A cover closes each end of a 460 V relay's housing, lets two 6 mm² wires in (about 5 mm over their insulation) and keeps a 12 mm finger off the terminal. With y 0 at the outer face of the housing's end lips and z 0 on the frame below them, the lips are 1.2 mm thick, leave an opening 17.6 mm wide at its narrowest, and end under a brow at z 19.7. Behind them the housing is 19.7 mm wide, with a ceiling at z 18.5 on both sides of the opening, and a wall stands at y −2.8. In the middle, a screwdriver well 9.9 mm across comes down to z 12.7 and reaches y −1. The frame has a 14.6 mm wide apron up to z 5.7, reaching y 0.5. Live copper ends at y −1.9, its top at z 6. The cover goes in from below before the frame closes the housing, and no screws are available. The yearly run is 200,000.

With no screws, the cover holds by shape: it slides up behind the lips, and the frame then shuts it in. It is moulded in PBT-GF30 V0, since it sits next to live terminals.

A 17.4 mm neck passes between the lips. Runners 19.4 mm wide lie between the lips and the wall behind, so the cover can't be pulled out or pushed in, and a 19.6 mm brim stands in front of the opening. Two slides in the mould form these grooves. The walls are 1.2 mm, and the 15 mm hollow clears the frame's apron.

The wire entry is 12.4 mm wide and stands 7.2 mm above the apron. On its own that would let a fingertip in, so a tooth and a rib 1 mm wide hang in the middle, down to 3 mm above the apron. They leave two openings 5.7 mm wide, enough for one insulated wire each. Both ends of the relay take the same piece.

The model, in OpenSCAD:

```openscad
// Terminal cover. Slides up behind the housing's lips; the frame shuts it in.
// The brief's y 0 is at y 40.2 here, and its z 0 at z 5.5.

$fn = 96;

WALL = 1.2;
PLAY = 0.1;
BROW_Z = 25.2;
SEAM_Z = 5.5;
NOSE_Y = 42;
CORNER_R = 1;
COVER_W = 19.6;
NECK_W = 17.4;
BRIM_T = 0.9;
ENTRY_W = 12.4;
ENTRY_Z = 18.4;
TOOTH = [3, 1, 2];  // root, tip, length
RUNNER_W = 19.4;
RUNNER_Y = 38.6;
RUNNER_T = 0.9;
GUARD_Y = 39.5;
GUARD_Z = 14.2;  // finger guard under the tooth
eps = 0.01;

// A rectangle on the sketch's upright centre line, from low to high.
module band(width, low, high) {
    translate([-width / 2, low]) square([width, high - low]);
}

module rounded(r) {
    offset(r = r) offset(delta = -r) children();
}

// Extrudes an x-z profile from y = back to y = front.
module upright(back, front) {
    translate([0, front, 0]) rotate([90, 0, 0])
        linear_extrude(front - back) children();
}

// the load end takes the same cover, brim and all
module section() {
    intersection() {
        band(COVER_W, NOSE_Y - BRIM_T, NOSE_Y);
        rounded(BRIM_T - 2 * PLAY) band(COVER_W, 0, NOSE_Y);
    }
    band(NECK_W, RUNNER_Y - RUNNER_T, NOSE_Y);
}

module tooth() {
    root = TOOTH[0];
    tip = TOOTH[1];
    length = TOOTH[2];
    translate([0, ENTRY_Z])
        polygon([[root / 2, 0], [-root / 2, 0], [-tip / 2, -length], [tip / 2, -length]]);
}

// rounded corners; wire entry, with a tooth that parts two wires
module plan() {
    difference() {
        rounded(CORNER_R) band(COVER_W, SEAM_Z + PLAY, BROW_Z - PLAY);
        difference() {
            band(ENTRY_W, 0, ENTRY_Z);
            tooth();
        }
    }
}

module shell() {
    difference() {
        translate([0, 0, SEAM_Z + PLAY]) {
            linear_extrude(BROW_Z - SEAM_Z - 2 * PLAY) section();
            linear_extrude(BROW_Z - WALL - SEAM_Z - 3 * PLAY)
                band(RUNNER_W, RUNNER_Y - RUNNER_T, RUNNER_Y);
        }
        linear_extrude(BROW_Z)
            rounded(WALL / 3)
                square([NECK_W - 2 * WALL, 2 * (NOSE_Y - WALL)], center = true);
    }
}

module cover() {
    intersection() {
        shell();
        upright(0, NOSE_Y + eps) plan();
    }
    // top wall, under the brow, and the finger guard
    upright(GUARD_Y, NOSE_Y - BRIM_T) {
        band(NECK_W, BROW_Z - PLAY - WALL, BROW_Z - PLAY);
        band(TOOTH[1], GUARD_Z, BROW_Z - PLAY);
    }
}

cover();
```
